- Supports the middle of a long bottom rail of a stud welding machine, between the rail and a levelling foot.
- Above: an 80 x 80 mm slotted rail, its underside 140 mm over the floor. Two M8 bolts come down through it, 20 mm either side of the leg's centre in both directions, on a diagonal. They reach 21 mm below the rail.
- Below: an 80 x 80 mm foot plate, its top 62 mm over the floor. Two M8 screws come up through it on a diagonal of the same size and reach 18 mm above it. The foot's M16 stud comes up through its middle and reaches 53 mm above it.
- Load: machine and work weigh 1000 kg. On an uneven floor one foot may take a quarter, 2.5 kN.
- Dry workshop floor. 80 a year.

The leg fills the 78 mm between foot plate and rail and takes two screws at each end. I saw it from the same kind of 80 x 80 slotted profile as the rail. The four core bores of that section lie 20 mm off centre both ways, just where the screws come, so they need only a tap. The hollow between them clears the foot's stud by 7.5 mm. A steel tube would need end plates welded on and faced.

All four cores are tapped M8, 24 mm deep, at both ends. That takes the 21 mm and 18 mm of screw, and either diagonal fits, so the leg can't be put in the wrong way round. The section has about 2500 mm² of metal, so 2.5 kN presses it with 1 MPa. Strength decides nothing here; square saw cuts do, because the end faces carry the load.

The part in CadQuery (millimetres):

```python
"""Stub leg. Origin: the middle of its lower end, 62 over the floor; z is up."""

import cadquery as cq

GRID, SLOT, LIP = 40, 8, 4.5
SLOT_DEEP, SLOT_WIDE, SLOT_FLOOR = 11, 20, 13.6
CORE, CORE_TAP, SKIN, WEB = 6.8, 24, 3, 3
SEAT = GRID - SLOT_DEEP  # from a joint face to the seat of its screw
HALF = GRID / 2
FOOT_Z, FOOT_PLATE = 50, 12
LEG_Z = FOOT_Z + FOOT_PLATE
RAIL_Z = 140

T_SLOT = [(SLOT / 2, 1), (-SLOT / 2, 1), (-SLOT / 2, -LIP), (-SLOT_WIDE / 2, -LIP), (-SLOT_WIDE / 2, (SLOT_WIDE - SLOT_FLOOR) / 2 - SLOT_DEEP),
          (-SLOT_FLOOR / 2, -SLOT_DEEP),
          (SLOT_FLOOR / 2, -SLOT_DEEP), (SLOT_WIDE / 2, (SLOT_WIDE - SLOT_FLOOR) / 2 - SLOT_DEEP), (SLOT_WIDE / 2, -LIP), (SLOT / 2, -LIP)]

# A profile of 2 x 2 cells: a slot to each outer face of a cell, a core bore in it, and a hollow between the cells.
w = 2 * GRID
length = RAIL_Z - LEG_Z
neck, waist = HALF - SLOT_WIDE / 2 - WEB, SLOT_DEEP
deep = SEAT + 1
HOLLOW = [(neck, -SKIN), (-neck, -SKIN), (-neck, -9), (-waist, -13), (-waist, -deep), (waist, -deep), (waist, -13), (neck, -9)]

slot = cq.Workplane("XY").polyline(T_SLOT).close().extrude(length)
hollow = cq.Workplane("XY").polyline(HOLLOW).close().extrude(length)

bar = cq.Workplane("XY").rect(w, w).extrude(length).edges("|Z").fillet(3)
bar = bar.cut(cq.Workplane("XY").rect(w - 2 * SEAT, w - 2 * SEAT).extrude(length))
for turn in (0, 90, 180, 270):
    for tool, u in ((slot, -HALF), (slot, HALF), (hollow, 0)):
        bar = bar.cut(tool.translate((u, w / 2, 0)).rotate((0, 0, 0), (0, 0, 1), turn))

# cores tapped M8 at both ends
result = (
    bar.faces(">Z").workplane(origin=(0, 0, length))
    .rarray(GRID, GRID, 2, 2).cboreHole(CORE, 8, CORE_TAP)
    .faces("<Z").workplane(origin=(0, 0, 0))
    .rarray(GRID, GRID, 2, 2).hole(8, CORE_TAP)
)
```
